Under a powered desk hangs a box with the electronics for two motors. Its base is screwed to the desk top; this cover closes it from below. Datum: the box's centre on the desk's underside, z pointing down.

- The base ends at z = 9 with a rim 78 (x) by 140 mm, corner radius 5. The 1.6 mm circuit board lies flush with that rim.
- 2.9 x 9.5 mm screws at x ±26, y ±57 go through the board into the base.
- Sockets stand on the board at the edges and need openings, width by height: at +x, 17 x 15 at y = -14 and 14; at -x, 9 x 15 at y = -38 and 14 x 8 at y = 22.
- The board warms up while the motors run, and the base has no openings.
- Flammability class V-0, as the circuits carry up to 4.5 A.
- The box may hang down 50 mm.
- 10,000 a year.

The flammability class points to a V-0 grade of ABS, moulded with 2 mm walls and one degree of draft. The cover is 33 mm deep, so the box hangs down 42 mm in all.

The screws are far shorter than the cover is deep, so four wells carry their heads down to 2 mm from the joint. From there 5.9 mm of thread is left for the base, after the cover's floor and the board. The wells' ends press on the board and clamp it to the base, so it needs no screws of its own. They taper from 11 to 9.9 mm outside, and leave room for a 5.5 mm head and a driver.

The socket openings are notches that start at the rim. The mould's core forms them without slides, and the cover drops over sockets already on the board.

Air can pass only through this part. Seven slots, 40 x 3 mm, open the face that looks at the floor, where nothing spilt on the desk can fall in.

The part in OpenSCAD (millimetres):

```openscad
// Control cover.

$fn = 96;

WALL = 2;   // of mouldings
DRAFT = 1;
CONTROL = [78, 140, 42];
CONTROL_R = 5;
TOP_R = 2;
BASE_H = 9;
WELL_FLOOR = 2;
CONTROL_SCREWS = [for (x = [-26, 26], y = [-57, 57]) [x, y]];
PORTS = [  // side, y, width, height
    [1, -14, 17, 15],  // left motor
    [1, 14, 17, 15],   // right motor
    [-1, -38, 9, 15],  // supply
    [-1, 22, 14, 8],   // keypad
];

depth = CONTROL[2] - BASE_H;
eps = 0.01;

// How far a drafted face leans in over a height h.
function lean(h) = h * tan(DRAFT);

// Round bosses or cored holes, d across at z, that narrow over h toward smaller z (up, to the desk).
// They run on past z by eps.
module drafted(d, h, z, xy) {
    for (p = xy)
        translate([p[0], p[1], z - h])
            cylinder(h = h + eps, d1 = d - 2 * lean(h), d2 = d + 2 * lean(eps));
}

// Hull of a round child set at the four corner centres of the outline.
module control_outline() {
    hull()
        for (x = [-1, 1], y = [-1, 1])
            translate([x * (CONTROL[0] / 2 - CONTROL_R), y * (CONTROL[1] / 2 - CONTROL_R), BASE_H])
                children();
}

// Drafted corner with its top edge rounded.
module outer_corner() {
    steps = 24;
    arc_x = CONTROL_R - lean(depth - TOP_R) - TOP_R / cos(DRAFT);
    rotate_extrude()
        polygon(concat(
            [[0, 0], [CONTROL_R, 0]],
            [for (i = [0:steps])
                let (a = DRAFT + (90 - DRAFT) * i / steps)
                [arc_x + TOP_R * cos(a), depth - TOP_R + TOP_R * sin(a)]],
            [[0, depth]]
        ));
}

module inner_corner() {
    r = CONTROL_R - WALL;
    translate([0, 0, -eps])
        cylinder(h = depth - WALL + eps, r1 = r + lean(eps), r2 = r - lean(depth - WALL));
}

module port(side, y, width, height) {
    bottom = [3 * WALL + 2 * lean(eps), width + 2 * lean(eps)];
    top = [3 * WALL - 2 * lean(height), width - 2 * lean(height)];
    translate([side * (CONTROL[0] - WALL) / 2, y, BASE_H - eps])
        linear_extrude(height = height + eps, scale = [top[0] / bottom[0], top[1] / bottom[1]])
            square(bottom, center = true);
}

module slot(length, d, h) {
    hull()
        for (x = [-1, 1])
            translate([x * (length - d) / 2, 0, 0])
                cylinder(h = h, d = d);
}

module cover() {
    difference() {
        union() {
            difference() {
                control_outline() outer_corner();
                control_outline() inner_corner();
            }
            drafted(11, depth - WALL, CONTROL[2] - WALL, CONTROL_SCREWS);
        }
        drafted(7.6, depth - WELL_FLOOR, CONTROL[2], CONTROL_SCREWS);
        for (p = CONTROL_SCREWS)
            translate([p[0], p[1], BASE_H - eps])
                cylinder(h = depth + 2 * eps, r = 1.6);
        for (p = PORTS)
            port(p[0], p[1], p[2], p[3]);
        for (y = [-30:10:30])  // vents
            translate([0, y, CONTROL[2] - WALL - eps])
                slot(40, 3, WALL + 2 * eps);
    }
}

cover();
```
